Users of our switch presser swap the piece that touches the button, by hand and without tools. Design that piece.

Datum: its pressing axis, at the underside of the arm, in mm. The arm has a T-slot that opens to the right, where the arm's side lies 3.6 from the axis and its lower edge is rounded to a radius of 1. The slot's neck is 2.9 wide, 1.0 high, and ends 1.4 left of the axis. Above it the slot is 4.8 wide, from 1.0 to 2.2 high, and ends 2.7 left. A rounded pip crosses the roof 1.5 left of the axis; it has a radius of 1 and stands 0.25 proud.

The pressing face lies 10.5 below the datum. It pushes straight down with 15 N, and 26 N when the button is jammed. The piece must stay in when the unit is knocked, yet pull out with the fingers. Indoors, -10 to 45 °C; 200,000 a year.

A catch that is used by hand needs a tough, springy plastic, so this is an injection moulding in PA6. The solid right part of its T-head reaches the slot's roof and takes the push. The left part is a tongue, 2.6 mm long and 0.6 thick, cut free underneath. A ridge on its end is pressed down 0.25 mm by the pip and then clicks in behind it.

The neck is 2.8 mm wide, 0.1 less than its slot, with 0.5 mm chamfers to lead it in. It ends flush with the arm's side.

The stem is 2.8 mm across: 26/6.2 = 4 MPa at stall, and 33 more if only the foot's edge bears. It ends in a foot 5.8 mm across and 1.5 thick, which spreads the push on the button, with a 0.5 mm blend between them. The mould parts along the axis, and the gate lies on the foot's rim, clear of the pressing face and of the T-head.

The part in FreeCAD (millimetres):

```python
"""Tip. Its origin lies on the stem's axis, at the underside of the arm."""

import FreeCAD as App
import Part
from FreeCAD import Vector

ARM_W = 7.2
ARM_EDGE_R = 1
TEE_W, TEE_H, NECK_H = 4.8, 1.2, 1  # T-slot for the tip
STEM_D, STEM_L, FOOT_D, FOOT_T, FOOT_EDGE_R, FOOT_BLEND = 2.8, 9, 5.8, 1.5, 0.2, 0.5
TEE_SIDE_GAP = 0.2
TEE_PLAY = 0.05
NECK_LEAD = 0.5
TONGUE_L, TONGUE_T, TONGUE_GAP, RIDGE_R = 2.6, 0.6, 0.6, 0.3  # the sprung nose of the T, with a ridge on its end
PIP_H = 0.25
TEE_ROOF = NECK_H + TEE_H

tongue_top = TEE_ROOF - PIP_H - TEE_PLAY
tongue_under, shoulder = tongue_top - TONGUE_T, NECK_H + TEE_PLAY


def extrude_profile(points, arc_mid, half_width):
    """Solid from an XZ profile, closed by an arc from its last point to its first."""
    pts = [Vector(x, -half_width, z) for x, z in points]
    mid = Vector(arc_mid[0], -half_width, arc_mid[1])
    arc = Part.Arc(pts[-1], mid, pts[0]).toShape()
    wire = Part.Wire(Part.makePolygon(pts).Edges + [arc])
    return Part.Face(wire).extrude(Vector(0, 2 * half_width, 0))


# neck of the T, flush with the arm's right side, and cut away under the tongue
gap_r = TONGUE_GAP / 2
neck = extrude_profile(
    [(-gap_r, tongue_under - TONGUE_GAP), (-STEM_D / 2, tongue_under - TONGUE_GAP), (-STEM_D / 2, 0),
     (ARM_W / 2, 0), (ARM_W / 2, tongue_under), (-gap_r, tongue_under)],
    (0, tongue_under - gap_r), STEM_D / 2)
neck = neck.makeFillet(ARM_EDGE_R, [e for e in neck.Edges
                                    if e.CenterOfMass.isEqual(Vector(ARM_W / 2, 0, 0), 1e-5)])
neck = neck.makeChamfer(NECK_LEAD, [e for e in neck.Edges
                                    if abs(e.CenterOfMass.x + STEM_D / 2) < 1e-5
                                    and abs(e.CenterOfMass.y) > STEM_D / 2 - 1e-5])

# head of the T: its solid part takes the push, its nose is the tongue
head = extrude_profile(
    [(-TONGUE_L, tongue_top), (-TONGUE_L, tongue_under), (0, tongue_under), (NECK_LEAD, shoulder),
     (ARM_W / 2, shoulder), (ARM_W / 2, TEE_ROOF), (0, TEE_ROOF), (-NECK_LEAD, tongue_top),
     (2 * RIDGE_R - TONGUE_L, tongue_top)],
    (RIDGE_R - TONGUE_L, tongue_top + RIDGE_R), TEE_W / 2 - TEE_SIDE_GAP)

# stem and foot
foot = Part.makeCylinder(FOOT_D / 2, FOOT_T, Vector(0, 0, -STEM_L - FOOT_T))
foot = foot.makeFillet(FOOT_EDGE_R, [e for e in foot.Edges if isinstance(e.Curve, Part.Circle)])
stem = Part.makeCylinder(STEM_D / 2, STEM_L, Vector(0, 0, -STEM_L)).fuse(foot).Solids[0]
stem = stem.makeFillet(FOOT_BLEND, [e for e in stem.Edges
                                    if isinstance(e.Curve, Part.Circle)
                                    and abs(e.Curve.Radius - STEM_D / 2) < 1e-5
                                    and abs(e.Curve.Center.z + STEM_L) < 1e-5])

result = neck.fuse(head).removeSplitter().fuse(stem).removeSplitter()
Part.show(result)
```
